A laser scanner looks out of a 40 mm slot round the front of a delivery robot. This part forms the slot's floor and rear wall and closes the body below it. Datum: floor level on the robot's axis; front is −y.

- Slot from z = 257 to a ceiling plate at 297.
- Scanner: 50 mm square at (0, −188), rising through the floor. It is blind within 45 degrees of straight back; the rest stays free up to y = 5 at the sides.
- Hide frame posts, 16 across, at (±62, −96).
- Light ring below: top at z = 237, radius 240. Outer body line: radius 236 at z = 257. The body shell's legs begin at y = −8.
- Supports: M4 standoffs ending at z = 240, with 6 mm studs pointing up and screws from below, at (±75, −175) and (±180, −65); M4 nuts in brackets facing forward at (±186, 8.4, 263).
- Removed for service; wiped clean; 2,000 a year.

Floor, wall and rim must look like one surface, so they are one ABS moulding with 3 mm walls.

The rear wall is a V. It passes behind the scanner at y = −158 and runs out to (±176, 5), about 42 degrees from straight back. That is inside the blind sector, so it hides the posts without costing any view. From there it runs straight to the sides at y = 5. It ends 0.8 mm below the ceiling.

At the front the floor turns down into a rim that follows the body line and stops 0.3 mm above the light ring. The rim ends at y = −8.3, a hairline from the shell's legs. A 54 mm square opening leaves 2 mm round the scanner.

Four bosses reach down to z = 240. Their 5 mm holes take brass inserts for the standoffs' studs. For service the screws below the standoffs come out, and the standoffs stay on the cover. Two 4.5 mm holes in shallow pockets tie the wall's ends to the brackets; they are drilled after moulding.

CAD program (build123d, mm):

```python
"""Shoulder cover."""

import math
from functools import cache
from build123d import *

def tan(degrees):
    return math.tan(math.radians(degrees))


def both_sides(half):
    """A whole outline from its half at +x."""
    return [*half, *[(-x, y) for x, y in reversed(half)]]


WALL = 3
DRAFT = 0.6  # degrees
SEAM = 0.8
HAIRLINE = 0.3  # to the light ring and to the body shell's legs
SKIRT_TOP = (244.5, 210)
SKIRT_BELLY = (250, 150)
RING_H = 27
BARREL_WALL = 4.2
BARREL_FOOT, BARREL_WAIST, BARREL_TOP = (240, SKIRT_TOP[1] + RING_H), (214, 480), (210, 910)
SLOT_Z0, SLOT_Z1, SLOT_END_Y, SLOT_R, SLOT_EDGE_R = 257, 297, 5, 13, 2.5
TOE_Y = SLOT_END_Y - SLOT_R  # the barrel (the body shell) stands on two legs, whose toes meet the shoulder cover's rim in a seam
LIDAR_Y, LIDAR_W = -188, 50
SLOT_WALL = [(28, -158), (176, SLOT_END_Y), (250, SLOT_END_Y)]  # (x, y): the wall behind the lidar's field
SLOT_SCREW_X, SLOT_SCREW_Z, SLOT_POCKET = 186, 263, (19, 14, 1.2)
RING_FLANGE_R = 217
CLEAR_D = 4.5
INSERT_D = 5
INSERT_BOSS = 9.4
SHOULDER_BOSSES = [(s * x, y) for s in (1, -1) for x, y in ((75, -175), (180, -65))]
UP = (Align.CENTER, Align.CENTER, Align.MIN)


def facing(point, way, x=None):
    """A place whose z axis points that way."""
    return Location(Plane(point, x_dir=x or ((0, 1, 0) if abs(way[0]) > 0.9 else (1, 0, 0)), z_dir=way))


def outline(plane, points, radius=0):
    """A polygon on a plane, with its corners rounded."""
    if sum(a[0] * b[1] - b[0] * a[1] for a, b in zip(points, [*points[1:], points[0]])) < 0:
        points = points[::-1]
    with BuildSketch(plane) as sketch:
        Polygon(*points, align=None)
        if radius:
            fillet(sketch.vertices(), radius)
    return sketch.sketch


def boss(d, length, mode=Mode.ADD):
    """A drafted boss with its tip at the current places; it widens along +z."""
    Cone(d / 2, d / 2 + length * tan(DRAFT), length, align=UP, mode=mode)


def barrel_section(inset):
    foot, waist, top = [(r - inset, z) for r, z in (BARREL_FOOT, BARREL_WAIST, BARREL_TOP)]
    with BuildSketch(Plane.XZ) as section:
        with BuildLine():
            side = Line(top, waist)
            TangentArc(waist, foot, tangent=side % 1)
            Polyline(foot, (0, foot[1]), (0, top[1]), top)
        make_face()
    return section.sketch


def slot_plan(z, back):
    """What lies in front of the slot's wall, with the wall moved back by so much."""
    with BuildSketch(Plane.XY.offset(z)) as plan:
        add(outline(Plane.XY, both_sides([*SLOT_WALL, (SLOT_WALL[-1][0], -SLOT_WALL[-1][0])])))
        if back:
            offset(amount=back, kind=Kind.INTERSECTION)
    return plan.sketch


def slot_pockets():
    """The pockets round the screws at the slot's two ends. They run out through the floor"""
    w, h, depth = SLOT_POCKET
    with BuildPart() as pockets:
        for z, grow in ((SLOT_Z0 - WALL, (h + WALL) * tan(DRAFT)), (SLOT_Z0 + h, 0)):
            with BuildSketch(Plane((SLOT_SCREW_X, SLOT_END_Y + depth / 2, z))):
                Rectangle(w + 2 * grow, depth - 0.2 + 2 * grow)
        loft(ruled=True)
        mirror(about=Plane.YZ)
    return pockets.part


@cache
def under_shoulder():
    with BuildPart() as room:
        revolve(barrel_section(WALL))
        split(bisect_by=Plane.XY.offset(SLOT_Z0 - WALL), keep=Keep.BOTTOM)
        fillet(room.edges().group_by(Axis.Z)[-1], 1)
    return room.part


def shoulder_moulding():
    """The slot's floor, its V-shaped rear wall, and the rim that turns down to the light ring."""
    under, lean, foot = SLOT_Z0 - WALL, (SLOT_Z1 - SLOT_Z0) * tan(DRAFT), BARREL_FOOT[1] + HAIRLINE
    with BuildPart() as rim:
        revolve(barrel_section(0))
        add(sleeve(2 * SKIRT_BELLY[0], 2 * RING_FLANGE_R, SLOT_Z0 - foot, foot), mode=Mode.INTERSECT)
        fillet(rim.edges().group_by(Axis.Z)[-1].sort_by(SortBy.LENGTH)[-1], SLOT_EDGE_R)
        add(under_shoulder(), mode=Mode.SUBTRACT)
        split(bisect_by=Plane((0, TOE_Y - HAIRLINE, foot), z_dir=(0, -1, -tan(DRAFT))))
    with BuildPart() as cover:
        loft([slot_plan(under, WALL + lean), slot_plan(SLOT_Z1 - SEAM, WALL - 0.1)], ruled=True)
        loft([slot_plan(SLOT_Z0, 0), slot_plan(SLOT_Z1, lean)], ruled=True, mode=Mode.SUBTRACT)
        revolve(barrel_section(BARREL_WALL + SEAM), mode=Mode.INTERSECT)
        add(rim.part)
        add(slot_pockets(), mode=Mode.SUBTRACT)
        with BuildSketch(Plane.XY.offset(under)):
            with Locations((0, LIDAR_Y)):
                RectangleRounded(LIDAR_W + 4, LIDAR_W + 4, 3)
        extrude(amount=WALL, mode=Mode.SUBTRACT)
        with Locations(*[(x, y, under - 14) for x, y in SHOULDER_BOSSES]):
            boss(INSERT_BOSS, 15)
            Cylinder(INSERT_D / 2, 14, align=UP, mode=Mode.SUBTRACT)
    return cover.part


def turned(*profile):
    """A round part from its (radius, z) profile."""
    with BuildPart() as part:
        revolve(outline(Plane.XZ, list(profile)))
    return part.part


def sleeve(outer, bore, length, z=0):
    return turned((bore / 2, z), (outer / 2, z), (outer / 2, z + length), (bore / 2, z + length))


with BuildPart() as cover:
    add(shoulder_moulding())
    with Locations(*[facing((x, SLOT_END_Y, SLOT_SCREW_Z), (0, 1, 0)) for x in (SLOT_SCREW_X, -SLOT_SCREW_X)]):
        Cylinder(CLEAR_D / 2, 4 * WALL, mode=Mode.SUBTRACT)

result = cover.part
```
